Base of a 290 kg robot cell on castors. x runs from its front end, y from the centreline, z from the floor (mm).
- Top at z 212, between pallets 800 apart that slide along it.
- Frame rails below at y ±280.
- Floor locks below at x 64 and 1226, y ±291: four M5 each, 80 x 105. Pedals 54 wide leave through the ends.
- Pedestal: M12 through, 210 x 250 about x 588, into an anchor plate below.
- On top: cabinet M6 at x 230, 480, 700, 985, y ±184; controller M5, 120 x 265 about x 298; electrical plate M5 at (818, 156), (888, 156); gas springs M6 at (1020, ±150); earth M6 at (901, 40).
- Receiver below: M6, 60 x 200 about x 965.
- Cables: Ø30 at (70, 0), (830, -60).
- Sides: M18x1 sensors at x 595, z 100; pallet stops at x 1230, z 145. Front: scanner M5 at y ±32, z 164, Ø16 cable between.
- Wiped daily; 25 a year.

One sheet can be floor, skirts and sensor mount at once, so I laser cut it from 5 mm mild steel and fold four skirts down. At 1290 x 792 mm it leaves 4 mm to each pallet. The skirts are 150 mm deep, hide the frame and end 62 mm above the floor.

The thickness comes from the threads. Five millimetres gives an M6 screw or an M18x1 sensor five turns in the sheet itself, so most fittings need no nuts. The pedestal's M12 bolts pass through clearance holes to the anchor plate, and the sheet is only clamped between.

The lock screws are countersunk, which keeps their heads out of the way of wiping. Nothing else opens the top over the locks: their plates lie against it from below, so even a 20 x 5 mm slot there would be a pocket 5 mm deep that holds dirt. Each end skirt has two notches 82 mm wide, so a 54 mm pedal has 14 mm free on either side. The notches run through the full skirt and 12 mm into the top, which removes the bend there. Threads and countersinks are made in a jig after folding.

The model, in CadQuery:

```python
"""Deck. A tray, upside down, with closed corners; the end skirts are notched for the floor locks' pedals."""

import cadquery as cq

ARM_X = 588
ARM_WAY_D = 16
BASE_L, BASE_W, DECK_Z, SKIRT, DECK_T, DECK_BEND = 1290, 792, 212, 150, 5, 6
LOCK_X = 64
LOCK_Y = 291
NOTCH_W = 82
LOCK_HOLES = (80, 105)
PALLET_SENSOR_X = 595
PALLET_SENSOR_Z = 100
SENSOR_M = 18
RECEIVER_X = 965
RECEIVER_HOLES = (60, 200)
FRONT_WAY, REAR_WAY, WAY_D = (70, 0), (830, -60), 30  # cable holes in the deck
SCANNER_Z = 164
PEDESTAL_BOLTS = (210, 250)
WALL_SCREW_Y = 184
WALL_SCREW_X = (230, 480, 700, 985)
CONTROLLER_X = 298
CONTROLLER_HOLES = (120, 265)
PANEL_X = 818
PANEL_Y = 130
DECK_EARTH_AT = (901, 40)
POST_X = 1020
POST_Y = 150
CLEAR = {2.5: 2.9, 3: 3.4, 4: 4.5, 5: 5.5, 6: 6.6, 8: 9, 10: 11, 12: 13.5}
SINK = 0.2  # countersunk heads lie this far under the face


def grid(x, y, pitch):
    return [(x + i * pitch[0] / 2, y + k * pitch[1] / 2) for i in (-1, 1) for k in (-1, 1)]


LOCKS = [(x, y) for x in (LOCK_X, BASE_L - LOCK_X) for y in (-LOCK_Y, LOCK_Y)]
LOCK_SCREWS = [point for x, y in LOCKS for point in grid(x, y, LOCK_HOLES)]
WALL_SCREWS = [(x, y) for x in WALL_SCREW_X for y in (-WALL_SCREW_Y, WALL_SCREW_Y)]
PEDESTAL_SCREWS = grid(ARM_X, 0, PEDESTAL_BOLTS)
CONTROLLER_SCREWS = grid(CONTROLLER_X, 0, CONTROLLER_HOLES)
RECEIVER_SCREWS = grid(RECEIVER_X, 0, RECEIVER_HOLES)
PANEL_FEET = [(PANEL_X + x, PANEL_Y + 26) for x in (0, 70)]
SCANNER_FIX = [(y, 0) for y in (-32, 32)]


def channel(width, depth, t, r, plane):
    """The section of a sheet bent to a U: its web's outer face on v = 0, its legs toward -v."""
    half, outer = width / 2, r + t
    return (
        cq.Workplane(plane, origin=(BASE_L / 2, 0, DECK_Z))
        .moveTo(-half, -depth)
        .lineTo(-half, -outer)
        .tangentArcPoint((outer, outer))
        .lineTo(half - outer, 0)
        .tangentArcPoint((outer, -outer))
        .lineTo(half, -depth)
        .lineTo(half - t, -depth)
        .lineTo(half - t, -outer)
        .tangentArcPoint((-r, r))
        .lineTo(outer - half, -t)
        .tangentArcPoint((-r, -r))
        .lineTo(t - half, -depth)
        .close()
    )


zone = DECK_T + DECK_BEND
deck = channel(BASE_W, SKIRT, DECK_T, DECK_BEND, "YZ").extrude(BASE_L / 2 - zone - 3, both=True)
deck = deck.union(channel(BASE_L, SKIRT, DECK_T, DECK_BEND, "XZ").extrude(BASE_W / 2 - zone - 3, both=True))

# the skirts run on into the corners
foot = cq.Workplane("XY", origin=(BASE_L / 2, 0, DECK_Z - SKIRT))
deck = deck.union(
    foot.rarray(BASE_L - DECK_T, 1, 2, 1)
    .box(DECK_T, BASE_W - 2 * DECK_T - 1, SKIRT - zone - 3, centered=(True, True, False))
)
deck = deck.union(
    foot.rarray(1, BASE_W - DECK_T, 1, 2)
    .box(BASE_L - 2 * DECK_T, DECK_T, SKIRT - zone - 3, centered=(True, True, False))
)

# notches for the pedals
deck = deck.cut(
    foot.rarray(BASE_L - zone, 2 * LOCK_Y, 2, 2)
    .box(zone + 2, NOTCH_W, SKIRT, centered=(True, True, False))
)

# holes in the deck
deck = (
    deck.faces(">Z").workplane(origin=(0, 0, DECK_Z))
    .pushPoints(LOCK_SCREWS).cskHole(CLEAR[5], 2 * (1.12 * 5 + SINK), 90)
    .pushPoints(RECEIVER_SCREWS + [DECK_EARTH_AT]).hole(CLEAR[6])
    .pushPoints(WALL_SCREWS + [(POST_X, y) for y in (-POST_Y, POST_Y)]).hole(6)
    .pushPoints(CONTROLLER_SCREWS + PANEL_FEET).hole(5)
    .pushPoints(PEDESTAL_SCREWS).hole(CLEAR[12])
    .pushPoints([FRONT_WAY, REAR_WAY]).hole(WAY_D)
)

# holes in the skirts
front = cq.Workplane("YZ", origin=(0, 0, SCANNER_Z))
deck = deck.cut(front.pushPoints(SCANNER_FIX).circle(5 / 2).extrude(DECK_T))
deck = deck.cut(front.circle(ARM_WAY_D / 2).extrude(DECK_T))
deck = deck.cut(
    cq.Workplane("XZ", origin=(PALLET_SENSOR_X, 0, PALLET_SENSOR_Z))
    .circle(SENSOR_M / 2)
    .extrude(BASE_W, both=True)
)

result = deck
```
